Connect a bought air gripper to a robot's standard tool flange, ISO 9409-1-40-4-M6. The flange's face and axis are the datum; mm.

The flange offers a 25 mm recess, 6 deep, four M6 threads on a 40 circle at 45°, and a 6 mm pin at x 20 that stands 6.5 proud. The gripper's flat top is 62 (x) × 54 (y). Four M4 screws come up through its body at x ±24, y ±22, and reach at most 8 mm above its top. It must sit flat and square to the pin.

Gripper and part together weigh up to 6 kg. Reckon with three times that in any direction, 50 mm below the flange. Every millimetre of height takes away from the wrist's torque, so stay within 12 mm. The work is dry and indoors. One goes on each robot, 400 a year.

The two hole patterns don't coincide, so a plate can hold both: screwed up to the flange first, then the gripper screwed up to the plate.

It is 8 mm thick. That gives the M4 threads two diameters of engagement and covers the 6.5 mm pin. The M6 screws are countersunk from below, 13.5 mm wide, so the gripper lies flat over them; 4.5 mm of plain hole remain under each cone.

A boss of 24.9 mm, 3 mm high, centres the plate in the flange's recess, and the reamed 6 mm hole sets its angle. The outline is the gripper's own, 62 × 54 mm, so nothing sticks out.

Plate in 6061-T6 is light and threads well. Two milling set-ups, one from each side, make it without tooling, and in dry indoor work the surface can stay bare.

The part in build123d (millimetres):

```python
"""Gripper adapter."""

import math
from collections import namedtuple
from build123d import *

FLANGE_DROP = 100
LEAD = 0.5  # lead-in chamfer of seats and spigots
SLIP_PLAY = 0.1
PITCH = {3: 0.5, 4: 0.7, 5: 0.8, 6: 1, 8: 1.25, 10: 1.5, 12: 1.75, 16: 2}
CLEAR = {3: 3.4, 4: 4.5, 5: 5.5, 6: 6.6, 8: 9, 10: 11, 16: 18}
DRILL_POINT = 140
RUN_OUT = 3  # pitches of drilled hole under a blind thread
UP = (Align.CENTER, Align.CENTER, Align.MIN)
WAYS = {"+X": (1, 0, 0), "-X": (-1, 0, 0), "+Y": (0, 1, 0), "-Y": (0, -1, 0), "+Z": (0, 0, 1), "-Z": (0, 0, -1)}
Holes = namedtuple("Holes", "way at d depth kind above", defaults=("through", 0))  # kind: through, blind, flat, reamed, countersunk
Threads = namedtuple("Threads", "way at m depth drilled pitch above", defaults=(0, 0, 0))  # drilled: the hole's depth, where it breaks through or has a short run-out


def vector(way):
    return Vector(WAYS[way] if isinstance(way, str) else way)


def facing(way, at=(0, 0, 0)):
    """The plane at a point that looks along way; its x is the piece's X, or Y where it looks along X."""
    normal = vector(way)
    return Plane(at, x_dir=(0, 1, 0) if abs(normal.X) > 0.7 else (1, 0, 0), z_dir=normal)


def on(way, at):
    return facing(way, at).location


def polar(radius, angle):
    return radius * math.cos(math.radians(angle)), radius * math.sin(math.radians(angle))


def ring(way, at, circle, count, start=0):
    """The points of a bolt circle."""
    return [facing(way, at).from_local_coords(polar(circle / 2, start + 360 * k / count)) for k in range(count)]


def grid(way, at, width, height):
    """The four corners of a rectangle of holes."""
    return [facing(way, at).from_local_coords((i * width / 2, k * height / 2)) for i, k in ((1, 1), (-1, 1), (-1, -1), (1, -1))]


def moved(points, way, by):
    return [Vector(p) + vector(way) * by for p in points]


def oblong(width, height, radius, centre=(0, 0)):
    """The corner circles of a rounded rectangle."""
    return [(centre[0] + i * (width / 2 - radius), centre[1] + k * (height / 2 - radius), radius) for i, k in ((1, 1), (-1, 1), (-1, -1), (1, -1))]


def hull(corners):
    """The face inside a band stretched round circles (x, y, r), given anticlockwise."""
    normals = [math.degrees(math.atan2(b[1] - a[1], b[0] - a[0]) - math.acos((a[2] - b[2]) / math.dist(a[:2], b[:2]))) for a, b in zip(corners, corners[1:] + corners[:1])]
    rim = lambda corner, angle: Vector(*corner[:2]) + Vector(*polar(corner[2], angle))
    edges = []
    for k, corner in enumerate(corners):
        enter, leave = normals[k - 1], normals[k]
        edges.append(Edge.make_three_point_arc(rim(corner, enter), rim(corner, enter + (leave - enter) % 360 / 2), rim(corner, leave)))
        edges.append(Edge.make_line(rim(corner, leave), rim(corners[(k + 1) % len(corners)], leave)))
    return Face(Wire(edges))


def turned(profile, rounds=()):
    """A solid of revolution about Z through (radius, z); rounds: (index of a corner, its radius)."""
    with BuildPart(mode=Mode.PRIVATE) as part:
        with BuildSketch(Plane.XZ) as section:
            with BuildLine():
                Polyline(*profile, close=True)
            make_face()
            for index, radius in rounds:
                fillet(section.vertices().sort_by_distance((*profile[index], 0))[0], radius)
        revolve(axis=Axis.Z)
    return part.part


def point_of(d):
    return d / 2 / math.tan(math.radians(DRILL_POINT / 2))


def take_off(way, points, cutter):
    with Locations(*[on(way, p) for p in points]):
        add(cutter, mode=Mode.SUBTRACT)


def drill(holes):
    r, top = holes.d / 2, holes.above + 0.01
    floor = {"blind": [(0, -holes.depth - point_of(holes.d)), (r, -holes.depth)], "through": [(0, -holes.depth - 1), (r, -holes.depth - 1)]}.get(holes.kind, [(0, -holes.depth), (r, -holes.depth)])
    if holes.kind == "reamed":
        floor = [(0, -holes.depth - 1 - point_of(holes.d - 0.2)), (r - 0.1, -holes.depth - 1), (r - 0.1, -holes.depth), (r, -holes.depth)]
    if holes.kind == "countersunk":
        floor = [(0, -r), (r, 0)]
    take_off(holes.way, holes.at, turned([*floor, (r, top), (0, top)]))


def tap_drill(threads):
    """Diameter and depth of the hole for a thread."""
    pitch = threads.pitch or PITCH[threads.m]
    return round((threads.m - pitch) * 10 + 0.1) / 10, threads.drilled or threads.depth + RUN_OUT * pitch


def tap(threads):
    (core, deep), r, top = tap_drill(threads), threads.m / 2, threads.above + 0.01
    floor = [(0, -deep - point_of(core)), (core / 2, -deep), (core / 2, -threads.depth), (r, -threads.depth)] if deep > threads.depth else [(0, -deep - 1), (r, -deep - 1)]
    take_off(threads.way, threads.at, turned([*floor, (r, top), (0, top)]))


Wave = namedtuple("Wave", "d flange circle count screw body depth out out_l out_circle out_count out_screw bore hub hub_end hub_circle ratio")
WAVE_J6 = Wave(74, 6, 64, 8, 3, 54, 15, 45, 10, 34, 8, 3, 14, 27, -21, 20.5, 50)
J6_SEAT_Z = -80
TOOL_RECESS = 25
TOOL_DEPTH = 6
TOOL_CIRCLE = 40
TOOL_PIN = 6
TOOL_T = FLANGE_DROP + J6_SEAT_Z - WAVE_J6.out_l
TOOL_THREADS = Threads("-Z", ring("-Z", (0, 0, 0), TOOL_CIRCLE, 4, 45), 6, TOOL_T, TOOL_T)
TOOL_DOWEL = Holes("-Z", ring("-Z", (0, 0, 0), TOOL_CIRCLE, 1), TOOL_PIN, TOOL_DEPTH, "reamed")
GRIP_L = 62
GRIP_W = 54
ADAPTER_T = 8
ADAPTER_BOSS = 3
ADAPTER_OUTLINE = oblong(GRIP_L, GRIP_W, 3)
ADAPTER_HOLES = Holes("-Z", moved(TOOL_THREADS.at, "-Z", ADAPTER_T), CLEAR[6], ADAPTER_T)
ADAPTER_SINKS = Holes("-Z", ADAPTER_HOLES.at, 13.5, 0, "countersunk")
ADAPTER_DOWEL = Holes("+Z", TOOL_DOWEL.at, TOOL_PIN, ADAPTER_T + 1, "reamed")
ADAPTER_THREADS = Threads("-Z", grid("-Z", (0, 0, -ADAPTER_T), 48, 44), 4, ADAPTER_T, ADAPTER_T)

with BuildPart() as adapter:
    extrude(hull(ADAPTER_OUTLINE), ADAPTER_T, dir=(0, 0, -1))
    Cylinder((TOOL_RECESS - SLIP_PLAY) / 2, ADAPTER_BOSS, align=UP)
    chamfer(adapter.edges().group_by(Axis.Z)[-1], LEAD)
    for holes in (ADAPTER_HOLES, ADAPTER_SINKS, ADAPTER_DOWEL):
        drill(holes)
    tap(ADAPTER_THREADS)

result = adapter.part
```
